A torch hose, 20 mm thick, runs down the middle of a robot's forearm and twists as the arm rolls. Beyond the end of a hollow shaft it would rub on motors and their leads. Your part guides it there.

Measure from the shoulder inside the shaft. Behind the shoulder the bore is 58 mm and must continue without a step that catches. Ahead of it the shaft is bored 63.3 mm for 114 mm. Two M5 set screws, opposite each other, enter 35 mm from the shoulder; their tips stop 29.5 mm from the axis.

Two motors lie between 132 and 202 mm, one on each side, with flat faces 33 mm from the axis. Their plugs reach to 260 mm; the leads bend back beyond that, 50 mm off the axis. The guide turns with the shaft and carries only the hose's rubbing. Make 400 a year.

The neighbours leave a ring between 58 and 63.3 mm, so this is a plain tube, 63 outside and 58 inside, with a 2.5 mm wall. The bore runs on level with the shaft's.

Acetal slides well against a rubber hose and does not scuff it. It comes as extruded tube, so the part is sawn to length and drilled. That alone is not enough: the saw leaves the inner edge of the free end square, and the hose bends and twists against it there. So a form tool gives that edge a radius of 1.5 mm, which leaves 1 mm of the wall's end flat. The burrs come off inside, at both ends and both holes.

I make it 270 mm long. That takes it past the plugs at 260, with 114 mm held in the shaft and 156 free. Between the motors it has 33 − 31.5 = 1.5 mm of air on each side.

Two 5.5 mm holes go through the wall for the set screws. The screws stand in the holes and lock the tube both ways without squeezing it. Their tips end 0.5 mm short of the bore, so the hose never touches them.

The model, in build123d:

```python
"""Bore liner. z runs along the shaft's axis toward the free end; the shoulder inside the shaft is at z = 190."""

from math import cos, radians, sin, tan
from types import SimpleNamespace as Sizes
from build123d import *

CABLE_BORE = 58
LEAD_IN = 0.5
PITCH = {3: 0.5, 4: 0.7, 5: 0.8, 6: 1, 8: 1.25, 10: 1.5, 12: 1.75}
CLEARANCE = {3: 3.4, 4: 4.5, 5: 5.5, 6: 6.6, 8: 9, 10: 11}
LINER_D, LINER_FROM, LINER_TO = 63, 190, 460
LINER_MOUTH = 1.5  # the radius on which the hose leaves the free end
CUT = Mode.SUBTRACT


def top(z=0, x=0, y=0):
    return Plane((x, y, z), (1, 0, 0), (0, 0, 1))


def radial(plane, r, angle, height=0):
    """The plane that looks outward from a cylinder about the normal of another; its x runs round the cylinder."""
    out = plane.x_dir * cos(radians(angle)) + plane.y_dir * sin(radians(angle))
    return Plane(plane.origin + out * r + plane.z_dir * height, plane.z_dir.cross(out), out)


def outline(corners):
    """A polygon of corners (x, y) or (x, y, radius)."""
    with BuildSketch() as sketch:
        with BuildLine():
            Polyline([c[:2] for c in corners], close=True)
        make_face()
        for corner in corners:
            if len(corner) > 2 and corner[2]:
                fillet(sketch.vertices().sort_by_distance((*corner[:2], 0))[0], corner[2])
    return sketch.sketch


def oblong(w, h, r=0, at=((0, 0),), angle=0):
    with BuildSketch() as sketch:
        with Locations(*at):
            if 2 * r >= h:
                SlotOverall(w, h, rotation=angle)
            elif r:
                RectangleRounded(w, h, r, rotation=angle)
            else:
                Rectangle(w, h, rotation=angle)
    return sketch.sketch


def discs(d, at=((0, 0),), bore=0):
    with BuildSketch() as sketch:
        with Locations(*at):
            Circle(d / 2)
            if bore:
                Circle(bore / 2, mode=CUT)
    return sketch.sketch


def slab(sketch, start, end, plane=Plane.XY, mode=Mode.ADD, taper=0):
    """Extrudes a sketch between two heights above a plane."""
    faces = [plane.offset(start) * (f if f.normal_at().Z * (end - start) > 0 else -f) for f in sketch.faces()]
    extrude(faces, abs(end - start), taper=taper, mode=mode)


def rod(d, start, end, plane=Plane.XY, mode=Mode.ADD, at=((0, 0),), bore=0):
    slab(discs(d, at, bore), start, end, plane, mode)


def spin(profile, plane=Plane.XY, mode=Mode.ADD):
    """Revolves corners (radius, height) or (radius, height, fillet) about a plane's normal."""
    revolve((plane.location * Plane.XZ.location * outline(profile)).faces(), Axis(plane.origin, plane.z_dir), mode=mode)


def drilled(name, plane, d, depth, at=((0, 0),), kind="drill", rise=0):
    """kind: drill, ream, bore, or sink for a flat bottom. rise: how far metal may stand above the plane."""
    return Sizes(kind=kind, name=name, plane=plane.offset(rise), d=d, depth=depth + rise, at=at)


def pilot_hole(cut):
    """Diameter and depth of the drill that goes before a tap or a reamer."""
    if cut.kind == "tap":
        return round(cut.d - PITCH[cut.d], 1), cut.depth + 3 * PITCH[cut.d]
    return (round(cut.d - 0.2, 1), cut.depth + 1) if cut.kind == "ream" else (cut.d, cut.depth)


def cutter(cut):
    """The room that one feature takes, under z = 0."""
    with BuildPart() as room:
        if cut.kind == "flat":
            slab(oblong(cut.w, cut.h, cut.r, angle=cut.angle), -cut.depth, 0)
        elif cut.kind == "spigot":
            rod(cut.outer, -cut.depth, 0, bore=cut.d)
        elif cut.kind == "profile":
            slab(discs(cut.outer + 2) - cut.sketch(), -cut.depth, 0)
        elif cut.kind in ("drill", "tap", "ream", "countersink"):
            d, depth = pilot_hole(cut)
            spin([(0, 0), (d / 2, 0), (d / 2, -depth), (0, -depth - d / 2 * tan(radians(20)))])
            rod(cut.d, -cut.depth, 0)
            if cut.kind == "countersink":
                spin([(0, 0), (cut.mouth / 2, 0), (cut.d / 2, (cut.d - cut.mouth) / 2), (0, (cut.d - cut.mouth) / 2)])
        else:
            rod(cut.d, -cut.depth, 0)
            if cut.kind == "seat" and cut.fit:
                spin([(0, 0), (cut.d / 2 + LEAD_IN, 0), (cut.d / 2, -LEAD_IN), (0, -LEAD_IN)])
    return room.part


def places(plane, at=((0, 0),), lift=0):
    return [plane.location * Pos(x, y, lift) for x, y in at]


def machine(cuts):
    for cut in cuts:
        room = cutter(cut)
        add([place * room for place in places(cut.plane, cut.at)], mode=CUT, clean=False)


SHAFT_4_D = 76
LINER_SCREWS = [radial(top(), SHAFT_4_D / 2, a, 225) for a in (90, 270)]
LINER_JIG = [drilled("for the set screw", plane.offset((LINER_D - SHAFT_4_D) / 2), CLEARANCE[5], 4) for plane in LINER_SCREWS]

# Deburred inside, at both ends and both holes
with BuildPart() as liner:
    spin([(CABLE_BORE / 2, LINER_FROM), (LINER_D / 2, LINER_FROM), (LINER_D / 2, LINER_TO), (CABLE_BORE / 2, LINER_TO, LINER_MOUTH)])
    machine(LINER_JIG)

result = liner.part
```
